Middle body of a meter's flameproof case, outdoors, IP67. Origin: the covers' axis at mid-depth; x along the pipe, y across, z up.

- Stem from below: M24 × 1.5, top at z -55, 21 × 2.5 O-ring centred at z -67.9. A lock nut bears at z -71. Aiming shifts the stem 0.75 mm either way.
- Two covers: rims 122 mm across at y ±35.5, plain mouths 109.2 × 3.5 deep, then M108 × 1.5 to 16 deep; 105 × 2.5 O-rings. An M3 × 10 screw must lock each, entering rim pockets at radius 57.8.
- Board carrier, 98 × 44: seat at y -3.5, M3 at x ±42.5, z ±10.
- Two 1/2 NPT entries on each x side.
- M4 earth points inside and out; a 108 × 42 nameplate on top, M2.5 at x ±38.5.
- 10 bar inner explosion; threaded joints need 8 mm and five threads.
- 1,500 a year, light, modest tooling.

A hollow body with ribs, a neck and thick port walls suits casting. Milling it from solid would cut away about four fifths of the block. A356 is gravity die cast on its side over a sand core, then machined and powder coated.

The round underside is 5.5 mm: 10 bar gives 1 × 55.5 / 5.5 = 10 MPa. The flat top is 5.5 mm at mid-width and 9.5 mm at the nameplate's threads; its bending needs a test. The sides are about 16 mm at the ports, enough for full 1/2 NPT threads.

Spigots 14 mm long carry the covers, with the O-ring's groove as thread relief and 9.5 mm engaged. Their 99 mm bores also cut the ribs to a flat seat for the carrier.

The neck's plain mouth is 5.5 mm deep, so the O-ring seals through the aiming range. At worst 8.75 mm of thread is engaged.

Each lock screw slants at 45° through the top edge, outside O-ring and flame thread.

CAD program (CadQuery, mm):

```python
"""Housing."""

from math import radians, sqrt, tan
import cadquery as cq

NECK_THREAD = 24
GROOVE_W = 3.15
GROOVE_DEPTH = 1.5
MOUTH_OVER = 1.2
LEAD_IN, LEAD_IN_ANGLE = 0.5, 30
NECK_MOUTH_L = 5.5  # the O-ring seals over half a turn either way
CASE_R, CASE_Y, CASE_CORNER = 61, 35.5, 5
NECK_D, NECK_Z, CAST_FILLET = 41, -71, 1.5
PAD_X, PAD_R, PAD_Z, PAD_DRAFT = 28, 6, -62, 3
PORT_D, PORT_Y, PORT_Z = 20.7, 17.5, 40  # 1/2 NPT ports (ASME B1.20.1), at hand-tight depth; they and their plugs taper 1:16
PORT_DEPTH = 23
EARTH_Z, LOCK_X, LOCK_Y = 19, 25, 26
EARTH_TAP, EARTH_DEPTH, PLATE_TAP, PLATE_DEPTH = 7.5, 9, 4.2, 5.2
COVER_THREAD, SPIGOT_L, SPIGOT_BORE, SPIGOT_FLARE = 108, 14, 99, 3  # the covers screw over these spigots
ROOM_R, ROOM_Y, ROOM_X, ROOM_TOP, ROOM_FILLET = 55.5, 29.5, 45, 51.5, 2
RIB_X, RIB_Y, SEAT_Y = 37.5, 6, 3.5  # ribs that carry the electronics
SEAT_HOLE_X, SEAT_HOLE_Z, INNER_EARTH_X = 42.5, 10, 44
PLATE_SCREW_X = 38.5
TAP_DRILL = {2.5: 2.05, 3: 2.5, 4: 3.3}
LOCK_HOLE_L = (CASE_Y - LOCK_Y) * sqrt(2)
SIDES = (-1, 1)
SEAT_HOLES = [(i * SEAT_HOLE_X, j * SEAT_HOLE_Z) for i in SIDES for j in SIDES]
LOCKS = [cq.Plane(origin=(LOCK_X, side * LOCK_Y, CASE_R), xDir=(1, 0, 0), normal=(0, -side, 1)) for side in SIDES]


def sealed_thread(d, length, shoulder):
    """A male thread from its tip to its shoulder, with the O-ring's groove as its relief."""
    r, root = d / 2, d / 2 - GROOVE_DEPTH
    corners = [(r - 1, length), (r, length - 1), (r, GROOVE_W), (root, GROOVE_W), (root, 0)]
    return [(x, shoulder + z) for x, z in corners]


def housing_outside():
    """The solid form, which leaves its die along x."""
    slope = tan(radians(PAD_DRAFT))
    under_pad = (
        cq.Workplane("XZ", origin=(0, CASE_Y, 0))
        .polyline([(0, PAD_Z), (CASE_R, PAD_Z), (CASE_R, PAD_Z + CASE_R * slope)])
        .close()
        .extrude(2 * CASE_Y)
    )
    pads = (
        cq.Workplane("XY", origin=(0, 0, PAD_Z))  # bracket pad beside the neck
        .moveTo(0, PAD_R + PAD_X * slope)
        .lineTo(PAD_X, PAD_R)
        .tangentArcPoint((PAD_X, -PAD_R), relative=False)
        .lineTo(0, -PAD_R - PAD_X * slope)
        .close()
        .extrude(-PAD_Z)
        .cut(under_pad)
        .mirror("YZ", union=True)  # the far pad
    )
    neck = cq.Workplane("XY", origin=(0, 0, NECK_Z)).circle(NECK_D / 2).extrude(-NECK_Z)
    body = (
        cq.Workplane("XZ", origin=(0, CASE_Y, 0))
        .moveTo(-CASE_R, 0)
        .threePointArc((0, -CASE_R), (CASE_R, 0))
        .lineTo(CASE_R, CASE_R)
        .lineTo(-CASE_R, CASE_R)
        .close()
        .extrude(2 * CASE_Y)
        .edges("|Y")
        .edges(">Z")
        .fillet(CASE_CORNER)
        .union(pads)
        .union(neck)
    )
    barrel = max(body.faces("%CYLINDER").vals(), key=lambda face: face.Area())
    roots = [edge for wire in barrel.innerWires() for edge in wire.Edges()]
    return body.newObject(roots).fillet(CAST_FILLET)


def housing_room():
    """The cored room, with a pocket behind the ports; cones lead the wires into the spigots."""
    side_z = sqrt(ROOM_R**2 - ROOM_X**2)
    top_x = sqrt(ROOM_R**2 - ROOM_TOP**2)
    ribs = (
        cq.Workplane("XY")
        .pushPoints([(-CASE_R, 0), (CASE_R, 0)])
        .box(2 * (CASE_R - RIB_X), 2 * RIB_Y, 2 * CASE_R)
        .edges("|Z")
        .fillet(CAST_FILLET)
    )
    room = (
        cq.Workplane("XZ", origin=(0, ROOM_Y, 0))
        .moveTo(-ROOM_X, side_z)
        .threePointArc((0, -ROOM_R), (ROOM_X, side_z))
        .lineTo(ROOM_X, ROOM_TOP)
        .lineTo(top_x, ROOM_TOP)
        .threePointArc((0, ROOM_R), (-top_x, ROOM_TOP))
        .lineTo(-ROOM_X, ROOM_TOP)
        .close()
        .extrude(2 * ROOM_Y)
        .edges("|Y")
        .fillet(CASE_CORNER)
        .faces("|Y")
        .edges()
        .fillet(ROOM_FILLET)
        .cut(ribs)
        .edges()
        .filter(lambda edge: abs(edge.Center().x) > ROOM_X and abs(edge.Center().y) < RIB_Y + 1)
        .fillet(CAST_FILLET)
    )
    for side in SIDES:
        room = room.union(
            cq.Solid.makeCone(
                SPIGOT_BORE / 2 + SPIGOT_FLARE,
                SPIGOT_BORE / 2 - SPIGOT_FLARE,
                2 * SPIGOT_FLARE,
                cq.Vector(0, side * ROOM_Y, 0),
                cq.Vector(0, side, 0),
            )
        )
    return room


SPIGOT = sealed_thread(COVER_THREAD, SPIGOT_L, CASE_Y)

outside, room = housing_outside(), housing_room()
spigots = (
    cq.Workplane("XY")
    .polyline([(0, CASE_Y + SPIGOT_L), *SPIGOT, *[(r, -y) for r, y in SPIGOT[::-1]], (0, -CASE_Y - SPIGOT_L)])
    .close()
    .revolve(360, (0, 0, 0), (0, 1, 0))
)
neck_mouth = NECK_THREAD + MOUTH_OVER
housing = outside.union(spigots).cut(room)

for side in SIDES:
    spigot_end = cq.Plane(origin=(0, side * (CASE_Y + SPIGOT_L), 0), xDir=(1, 0, 0), normal=(0, side, 0))
    housing = housing.copyWorkplane(cq.Workplane(spigot_end)).cskHole(
        SPIGOT_BORE, SPIGOT_BORE + 2, 90, CASE_Y + SPIGOT_L - SEAT_Y
    )

# Conduit ports
for side in SIDES:
    port_face = cq.Plane(origin=(side * CASE_R, 0, PORT_Z), xDir=(0, 1, 0), normal=(side, 0, 0))
    housing = (
        housing.copyWorkplane(cq.Workplane(port_face))
        .pushPoints([(-PORT_Y, 0), (PORT_Y, 0)])
        .cskHole(PORT_D, PORT_D + 2 * LEAD_IN, 2 * LEAD_IN_ANGLE, PORT_DEPTH)
    )

neck_end = cq.Workplane(cq.Plane(origin=(0, 0, NECK_Z), xDir=(1, 0, 0), normal=(0, 0, -1)))
earth_face = cq.Workplane("YZ", origin=(CASE_R, 0, EARTH_Z))
top_face = cq.Workplane("XY", origin=(0, 0, CASE_R))
housing = (
    housing.copyWorkplane(neck_end)
    .cskHole(neck_mouth, neck_mouth + 2 * LEAD_IN, 2 * LEAD_IN_ANGLE, NECK_MOUTH_L)
    .copyWorkplane(neck_end)
    .hole(NECK_THREAD, -NECK_Z)
    .copyWorkplane(earth_face)
    .cboreHole(TAP_DRILL[4], 4, EARTH_TAP, EARTH_DEPTH)
    .copyWorkplane(top_face)
    .pushPoints([(side * PLATE_SCREW_X, 0) for side in SIDES])
    .cboreHole(TAP_DRILL[2.5], 2.5, PLATE_TAP, PLATE_DEPTH)
)
for lock in LOCKS:
    housing = housing.cut(cq.Workplane(lock).circle(3 / 2).extrude(LOCK_HOLE_L + 2, both=True))

# M3 for the carrier, M4 for the inner earth screw
seat_holes = cq.Workplane("XZ", origin=(0, RIB_Y, 0)).pushPoints(SEAT_HOLES).circle(3 / 2).extrude(2 * RIB_Y)
inner_earth = cq.Workplane("XZ", origin=(0, RIB_Y, 0)).moveTo(INNER_EARTH_X, 0).circle(4 / 2).extrude(2 * RIB_Y)

result = housing.cut(seat_holes).cut(inner_earth)
```
